Under a swivelling wheel bogie's gear hangs a thin tray that carries a coiled band of cables. Something must hold the tray at its distance.

- The gear's underside is flat, with four M5 threads on a 128 mm circle; the tray is 2 mm sheet with matching holes.
- The cable band with its clamp stands 46.5 high on the tray and must not touch the gear.
- When wound up, the band comes in to a radius of 78 from the swivel axis. It must not rub on the supports.
- Tray and cables weigh less than 5 kg. The whole swings 110 degrees each way.
- Eight to a vehicle, 960 a year; chilled and damp.

A spacer on a long screw does this with no thread of its own. I saw it from steel tube, 12 outside with a 3 mm wall, and tumble and zinc it.

The 50 mm length clears the 46.5 mm band by 3.5. The 6 mm bore passes an M5 x 60 screw, which runs through tray and post and leaves 8 mm in the gear.

The outside is limited by the cables. On the 128 circle a 12 mm post reaches a radius of 70, which is 8 short of the wound band. The ring of steel, about 85 mm², takes the clamping force of an M5 screw easily, so the joint stays tight as the tray swings.

The part in FreeCAD (millimetres):

```python
"""Loop post."""

import FreeCAD as App
import Part
from FreeCAD import Vector

LOOP_POST = (12, 50)
LOOP_POST_WALL = 3


def plain_ring(bore, outside, width):
    ring = Part.makeCylinder(outside / 2, width)
    return ring.cut(Part.makeCylinder(bore / 2, width))


result = plain_ring(LOOP_POST[0] - 2 * LOOP_POST_WALL, *LOOP_POST)
Part.show(result)
```
